Needed 300 times a year, this part closes the rear of a robot's spring counterbalance. It sits on the end of a tube, 300 mm outside with a 4 mm wall, and four M12 tie rods, at ±140 and ±90 mm from the tube's axis, pull it on with up to 38 kN each. Until the counterbalance is linked to the arm, a piston 266 mm across rests against the plate's inner face with 23 kN; a jack with a pad of 160 mm must then reach the piston from behind, through an opening that a sheet cap later covers with four M8 screws at ±85 and ±90 mm.

The rods pull outside the tube, so each corner bends over the tube's wall. The lever is 166 − 148 = 18 mm. Across a corner about 120 mm wide, with 17 mm left under the tube's groove, 38 kN give roughly 120 MPa. A 20 mm plate of S355 takes that.

The outline is a rounded hexagon that follows the four rods and the tube, about 320 mm across. The opening is 200 mm: wide enough for the jack's pad, yet small enough to leave a 33 mm ledge all round that holds the piston.

A groove 3 mm deep, 277 to 301 mm across, centres the tube. The rod holes are 13.5 mm, and the cap's M8 threads go right through.

Outline and opening are cut from plate. Groove, holes and the 0.4 mm chamfers round the outline are then machined.

The model, in build123d:

```python
"""Balancer rear plate."""

import math
from types import SimpleNamespace as Sizes
from typing import NamedTuple
from build123d import *

STOCK = 4  # left on cast faces that are machined
LEAD_IN = 0.5
EDGE_BREAK = 0.4  # on cut edges that a hand meets
PITCH = {3: 0.5, 4: 0.7, 5: 0.8, 6: 1, 8: 1.25, 10: 1.5, 12: 1.75, 16: 2, 20: 2.5, 24: 3}
CLEARANCE = {3: 3.4, 4: 4.5, 5: 5.5, 6: 6.6, 8: 9, 10: 11, 12: 13.5, 16: 17.5, 20: 22, 24: 26}  # ISO 273
DRILL_POINT = 140
NOTCH = Sizes(deep=3, long=10, root_r=1.5)  # a V of 90 degrees; this plate has none
CAN = Sizes(d=300, wall=4, rear=-205, front=359, band=50, band_bore=284, band_proud=5, plate=20, groove=3, groove_wide=12, rods=(280, 180), rod_m=12, rod_long=640,
            ear=20, crown=(60, 102), hatch=200, cap_d=286, cap=3, cap_screws=(170, 180))


def up(z=0, x=0, y=0):
    return Plane((x, y, z), (1, 0, 0), (0, 0, 1))


def down(z=0, x=0, y=0):
    return Plane((x, y, z), (1, 0, 0), (0, 0, -1))


def front(x=0, y=0, z=0):
    return Plane((x, y, z), (0, 1, 0), (1, 0, 0))


def spun(plane, angle):
    """The plane, turned about its normal."""
    return Plane(plane.location * Rot(0, 0, angle))


def tan(angle):
    return math.tan(math.radians(angle))


def corners(long, wide):
    return [(long / 2, wide / 2), (-long / 2, wide / 2), (-long / 2, -wide / 2), (long / 2, -wide / 2)]


CENTRE = [(0, 0)]


def polygon(points):
    """A sketch through (x, y), or (x, y, radius) where the corner is rounded."""
    with BuildSketch() as sketch:
        turn = sum(a[0] * b[1] - a[1] * b[0] for a, b in zip(points, [*points[1:], points[0]]))
        Polygon(*[p[:2] for p in (points if turn > 0 else points[::-1])], align=None)
        for x, y, radius in (p for p in points if len(p) == 3):
            fillet(sketch.vertices().sort_by_distance((x, y, 0))[0], radius)
    return sketch.sketch


def contour(circles, grow=0):
    """A sketch like a belt laid anticlockwise round circles (x, y, radius); a negative radius is a hollow."""
    circles = [(Vector(x, y), r + grow) for x, y, r in circles]
    normals = []
    for (a, ra), (b, rb) in zip(circles, [*circles[1:], circles[0]]):
        normals.append((b - a).normalized().rotate(Axis.Z, -math.degrees(math.acos((ra - rb) / (b - a).length))))
    with BuildSketch() as sketch:
        with BuildLine():
            for k, (centre, r) in enumerate(circles):
                before, r_before = circles[k - 1]
                line = Line(before + normals[k - 1] * r_before, centre + normals[k - 1] * r)
                TangentArc(line @ 1, centre + normals[k] * r, tangent=line % 1)
        make_face()
    return sketch.sketch


def slab(sketch, plane, start, end, mode=Mode.ADD, draft=0):
    """Extrudes a sketch between two offsets of a plane; with draft it narrows toward the end."""
    face = plane.offset(start) * sketch
    faces = [f if f.normal_at().dot(plane.z_dir) * (end - start) > 0 else -f for f in face.faces()]
    return extrude(faces, abs(end - start), taper=draft, mode=mode)


def boss(plane, d, start, end, at=CENTRE, bore=0, mode=Mode.ADD):
    with BuildSketch(plane.offset(start)) as sketch:
        with Locations(*at):
            Circle(d / 2)
            if bore:
                Circle(bore / 2, mode=Mode.SUBTRACT)
    return extrude(sketch.sketch, end - start, dir=plane.z_dir, mode=mode)


def bore(plane, d, start, end, at=CENTRE):
    return boss(plane, d, start, end, at, mode=Mode.SUBTRACT)


def turned(profile, plane=Plane.XY, at=CENTRE, mode=Mode.ADD):
    """Revolves (diameter, z[, radius]) about the plane's normal, at each of the points."""
    section = Plane.XZ * polygon([(p[0] / 2, *p[1:]) for p in profile])
    solid = revolve(section, Axis.Z, mode=Mode.PRIVATE)
    return add([plane * Pos(*p) * solid for p in at], mode=mode)


class Seat(NamedTuple):
    """A machined round face, or with a depth a bore with its shoulder, below a plane."""

    plane: Plane
    d: float
    depth: float = 0
    at: list = CENTRE
    cored: float = 0  # diameter that the casting already leaves open
    fit: bool = False  # a pilot or bearing seat
    over: float = STOCK + 1
    keep: float = 0  # diameter that is left standing in the middle; with fit, a journal
    lead_in: bool = True

    def profile(self):
        if self.fit and self.keep:
            return [(self.keep, 0), (self.d, 0), (self.d, self.over), (self.keep - 2 * LEAD_IN, self.over), (self.keep, self.over - LEAD_IN)]
        mouth = [(self.d, -LEAD_IN), (self.d + 2 * LEAD_IN, 0), (self.d + 2 * LEAD_IN, self.over)] if self.fit and self.lead_in else [(self.d, self.over)]
        return [(self.keep, -self.depth), (self.d, -self.depth), *mouth, (self.keep, self.over)]


class Holes(NamedTuple):
    """Drilled holes; depth is that of the full diameter."""

    plane: Plane
    d: float
    depth: float
    at: list = CENTRE
    reamed: bool = False
    point: float = DRILL_POINT

    def profile(self):
        return [(0, -self.depth - self.d / 2 / tan(self.point / 2)), (self.d, -self.depth), (self.d, 1), (0, 1)]


class Taps(NamedTuple):
    """Tapped holes, drilled three pitches deeper than the thread."""

    plane: Plane
    m: int
    depth: float
    at: list = CENTRE
    fine: float = 0

    @property
    def pitch(self):
        return self.fine or PITCH[self.m]

    def profile(self):
        core = Holes(self.plane, self.m - self.pitch, self.depth + 3 * self.pitch)
        return [*core.profile()[:2], (core.d, -self.depth), (self.m, -self.depth), (self.m, 1), (0, 1)]


class Flat(NamedTuple):
    """A face-milled oblong."""

    plane: Plane
    long: float
    wide: float
    at: list = CENTRE
    over: float = STOCK + 1


class Window(NamedTuple):
    """A milled oblong pocket, opening or key seat."""

    plane: Plane
    long: float
    wide: float
    radius: float
    depth: float
    cored: float = 0  # width that the blank already leaves open


class Notch(NamedTuple):
    """A V-groove along the plane's x, cut with a pointed mill."""

    plane: Plane
    long: float = NOTCH.long


class SideNotch(NamedTuple):
    """A V-groove down from the plane, in a wall that faces the plane's x."""

    plane: Plane
    depth: float

    def outline(self):
        return [(-NOTCH.deep, 0, NOTCH.root_r), (NOTCH.deep, -2 * NOTCH.deep), (NOTCH.deep, 2 * NOTCH.deep)]


def machined(features):
    """Cuts faces, seats and holes into the piece that is being built."""
    for feature in features.values():
        if isinstance(feature, Flat):
            with BuildSketch(feature.plane) as sketch:
                with Locations(*feature.at):
                    Rectangle(feature.long, feature.wide)
            extrude(sketch.sketch, feature.over, mode=Mode.SUBTRACT)
        elif isinstance(feature, Window):
            with BuildSketch(feature.plane.offset(1)) as sketch:
                SlotOverall(feature.long, feature.wide) if 2 * feature.radius == feature.wide else RectangleRounded(*feature[1:4])
            extrude(sketch.sketch, -feature.depth - 1, mode=Mode.SUBTRACT)
        elif isinstance(feature, Notch):
            half, mouth = feature.long / 2, NOTCH.deep + 1
            slab(polygon([(0, -NOTCH.deep), (mouth, 1), (-mouth, 1)]), Plane(feature.plane.location * front().location), -half, half, Mode.SUBTRACT)
            turned([(0, -NOTCH.deep), (2 * mouth, 1), (0, 1)], spun(feature.plane, 90), [(0, -half), (0, half)], Mode.SUBTRACT)
        elif isinstance(feature, SideNotch):
            slab(polygon(feature.outline()), feature.plane, 1, -feature.depth, Mode.SUBTRACT)
        else:
            turned(feature.profile(), feature.plane, feature.at, Mode.SUBTRACT)


def rim(piece, plane):
    """The outline of a piece's largest face in a plane."""
    faces = piece.faces().filter_by(GeomType.PLANE).filter_by(plane).filter_by(lambda face: plane.contains(face.center(), 0.01))
    return faces.sort_by(SortBy.AREA)[-1].outer_wire()


def plate_rims(thick, x=0):
    return {"upper rim": up(thick, x), "lower rim": down(0, x)}


def break_edges(piece, rims):
    """Chamfers the outline of the face in each of the planes."""
    chamfer([edge for plane in rims.values() for edge in rim(piece, plane).edges()], EDGE_BREAK)


def can_outline(grow=0):
    a, b, c, d = ((*p, CAN.ear) for p in corners(*CAN.rods))
    return contour([a, (0, *CAN.crown), b, c, (0, -CAN.crown[0], CAN.crown[1]), d], grow)


def tube_groove(plane):
    return Seat(plane, CAN.d + 1, CAN.groove, over=1, keep=CAN.d + 1 - 2 * CAN.groove_wide)


TIE_RODS = corners(*CAN.rods)
REAR_PLATE_CUTS = {"tube groove": tube_groove(up(CAN.plate)), "tie rod holes": Holes(up(CAN.plate), CLEARANCE[12], CAN.plate + 1, TIE_RODS),
                   "cap screws": Taps(up(CAN.plate), 8, CAN.plate + 3, corners(*CAN.cap_screws))}
CAN_PLATE_RIMS = plate_rims(CAN.plate)
opening = CAN.hatch
cuts = REAR_PLATE_CUTS

with BuildPart() as plate:
    slab(can_outline(), up(), 0, CAN.plate)
    break_edges(plate, CAN_PLATE_RIMS)
    bore(up(), opening, 0, CAN.plate)
    machined(cuts)

result = plate.part
```
